The screw of our actuator pulls forward with up to 11,350 N when standing, and this part must hold it in the housing. The datum is the flat end of an aluminium nose, 44.4 mm across, with a 26.2 mm pocket in its middle and six M4 threads, 12 mm deep, every 60 degrees on a 17 mm radius.

In the pocket a bearing washer, 14.3 by 25.4 mm, presses on your part's back. The screw's 14.25 mm collar turns through its middle. At the end of the stroke a flat bronze flange, 44.8 mm across, runs against its front with 3,000 N. Around it is a tube with a 45 mm bore, and there are 7 mm of length to use. It runs in grease. Yearly need: 20,000.

The pull acts on a circle of about 20 mm and the screws hold at 34 mm, so the plate is a ring being dished. The moment is 11,350 N × 7 mm / 2π = 12.6 N m. At 5.6 mm thick that gives about 300 MPa at the bore, and more beside the holes. C45 hardened to 45 HRC carries it.

The bronze flange lands on the front, so no head may stand proud. Six holes of 4.5 mm are countersunk to 9.4 mm, which lets M4 countersunk heads lie just below the face. Each screw carries 1.9 kN.

The outside matches the nose at 44.4 mm, and the 14.8 mm bore clears the turning collar. The plate is blanked, drilled, hardened, then ground flat for the bearing.

The model, in OpenSCAD:

```openscad
// Thrust plate. Screwed to the nose, it takes the pull of the screw, and stops the nut when the rod is closed

$fn = 96;
eps = 0.01;

M4_CLEAR = 4.5;
M4_SINK = 9.4;
PLATE_D = 44.4;
PLATE_BORE = 14.8;
PLATE_T = 5.6;
NOSE_SCREW_R = 17;
NOSE_SCREW_COUNT = 6;

// A through hole that goes down from z = 0, with its chamfer.
module drilled(d, depth, sink) {
    translate([0, 0, -depth - eps])
        cylinder(d = d, h = depth + 2 * eps);
    translate([0, 0, -sink])
        cylinder(r1 = d / 2, r2 = d / 2 + sink + eps, h = sink + eps);
}

difference() {
    cylinder(d = PLATE_D, h = PLATE_T);

    translate([0, 0, -eps])
        cylinder(d = PLATE_BORE, h = PLATE_T + 2 * eps);

    for (k = [0 : NOSE_SCREW_COUNT - 1])
        rotate([0, 0, 360 * k / NOSE_SCREW_COUNT])
            translate([NOSE_SCREW_R, 0, PLATE_T])
                drilled(M4_CLEAR, PLATE_T, (M4_SINK - M4_CLEAR) / 2);
}
```
